A carriage grips its mast between two rows of rollers. One row sits on a bar that can be shifted sideways to take out the play. This part holds the screw that pushes the bar.

- Mounted on a 7.94 mm plate by two M4 x 16 screws from the far side, 18 mm apart, square to the push
- The M5 pushing screw runs parallel to the plate, 8 mm above it, midway between the M4 screws
- Its tip meets the bar 12 mm from the M4 screws' line; the plate ends 20 mm beyond that line on the other side
- A lock nut, 8 mm across flats, tightens on the outer face
- Two parts work side by side, 44 mm apart
- Push up to 200 N each
- Indoors; 400 a year

The block must carry a thread 8 mm above the plate and not tip under the push. Stock 12.7 x 15.88 mm bar in 6061-T6 puts that height at the middle of its section, so only the ends are sawn, at 30 mm. A jig places the three holes; the block is tumbled and anodised.

The M5 thread runs through the full 12.7 mm, two and a half diameters. The M4 threads are blind, 10 mm deep, for screws that enter by 8 mm. They sit 9 mm to each side, which leaves 4.5 mm of metal beside the M5 thread.

A push of 200 N tries to tip the block over its edge, 6.35 mm from the screws' line: 200 x 8 / 6.35 = 252 N, or 126 N in each M4 screw. That is little for them.

With 30 mm blocks at 44 mm centres, 14 mm stays free between the two.

CAD program (build123d, mm):

```python
"""Jack block."""

from build123d import *

X, Y, Z = Vector(1, 0, 0), Vector(0, 1, 0), Vector(0, 0, 1)
BOTH = (-1, 1)
CUT = Mode.SUBTRACT
PLATE_13 = 12.7
PLATE_16 = 15.88
PITCH = {3: 0.5, 4: 0.7, 5: 0.8, 6: 1, 8: 1.25}
TAP_DRILL = {3: 2.5, 4: 3.3, 5: 4.2, 6: 5, 8: 6.8}
BLOCK_L, BLOCK_SCREW, JACK_HEIGHT = 30, 9, 8


def about(size, middle=0):
    return middle - size / 2, middle + size / 2


def facing(at, out=Z, x=None):
    """A place whose z points along out."""
    return Location(Plane(Vector(at), x_dir=x or (Y if abs(out.X) > 0.9 else X), z_dir=out))


def block(xs, ys, zs, mode=Mode.ADD):
    with Locations(tuple(sum(span) / 2 for span in (xs, ys, zs))):
        Box(*(abs(b - a) for a, b in (xs, ys, zs)), mode=mode)


def boss(spots, out, d, height, mode=Mode.ADD):
    with Locations(*[facing(spot, out) for spot in spots]):
        Cylinder(d / 2, height, align=(Align.CENTER, Align.CENTER, Align.MIN), mode=mode)


def drill(spots, out, d, depth):
    """Holes into the face that looks along out; at a thread's major diameter they are tapped through."""
    boss(spots, -out, d, depth, CUT)


def tap(spots, out, m, depth):
    """Blind threads, drilled three pitches deeper."""
    drill(spots, out, m, depth)
    drill(spots, out, TAP_DRILL[m], depth + 3 * PITCH[m])


hole = 5
height = JACK_HEIGHT

with BuildPart() as part:
    block(about(BLOCK_L), about(PLATE_13), (0, PLATE_16))
    drill([(0, PLATE_13 / 2, height)], Y, hole, PLATE_13)
    tap([X * (k * BLOCK_SCREW) for k in BOTH], -Z, 4, 10)

result = part.part
```
